- Four of these hold a drone's plastic canopy to its deck; 800 are needed a year.
- Datum: the point where the canopy's inner face crosses the level of the deck's top.
- Canopy: 2 mm thick. Its face leans inward by 3 degrees as it rises. It has a 4.5 mm hole, 9 mm up, with a 1 mm sealing washer outside.
- Deck: 3 mm aluminium plate whose edge lies 1.5 mm inboard of the datum. It may be drilled and reached from below.
- Room: at the tightest place other parts stand 6 mm to either side of the hole's centre line.
- Load: 50 N outward at the hole, when someone pulls at the canopy.
- The canopy comes off for every repair; the bracket stays on the deck.
- Wet, with vibration.

The canopy screw is undone often, so it needs a metal thread that stays in place. An L-shaped block gives it one.

The upright nose is 14 mm high and about 7.5 mm thick at the screw. An M4 thread runs through it, square to a front face that leans by the canopy's own 3 degrees. The plastic is then pulled flat and not bent round an edge.

The foot is 5 mm thick and reaches 20 mm inboard. One M3 screw comes up through the deck 15 mm behind the face. A 50 N pull, 9 mm up, tips the bracket about the deck's edge. The foot screw answers with 50 x 9 / 13.5 = 33 N, which is little for an M3.

At 10 mm wide it leaves 1 mm to the parts on either side. The profile is the same across the width, so it is milled along a bar of 6061, cut off, and drilled and tapped in a jig.

CAD program (CadQuery, mm):

```python
"""Canopy bracket."""

import math
import cadquery as cq

BRACKET_W, BRACKET_L, BRACKET_H, BRACKET_NOSE, BRACKET_FOOT, BRACKET_SCREW, BRACKET_BOLT = 10, 20, 14, 8, 5, 9, 15
CANOPY_DRAFT = 3
BRACKET_FILLET = 2.2

draft = math.radians(CANOPY_DRAFT)
BRACKET_FACE = cq.Plane(
    origin=(-BRACKET_SCREW * math.sin(draft), 0, BRACKET_SCREW * math.cos(draft)),
    xDir=(0, 1, 0),
    normal=(math.cos(draft), 0, math.sin(draft)),
)

lean = BRACKET_H * math.tan(draft)
bracket = (
    cq.Workplane("XZ")
    .moveTo(0, 0)
    .lineTo(-lean, BRACKET_H)
    .lineTo(-BRACKET_NOSE, BRACKET_H)
    .lineTo(-BRACKET_NOSE, BRACKET_FOOT + BRACKET_FILLET)
    .tangentArcPoint((-BRACKET_NOSE - BRACKET_FILLET, BRACKET_FOOT), relative=False)
    .lineTo(-BRACKET_L, BRACKET_FOOT)
    .lineTo(-BRACKET_L, 0)
    .close()
    .extrude(BRACKET_W / 2, both=True)
)
screw_hole = cq.Workplane(BRACKET_FACE).circle(4 / 2).extrude(-(BRACKET_NOSE + 1))
bolt_hole = cq.Workplane("XY", origin=(-BRACKET_BOLT, 0, 0)).circle(3 / 2).extrude(BRACKET_FOOT)

result = bracket.cut(screw_hole).cut(bolt_hole)
```
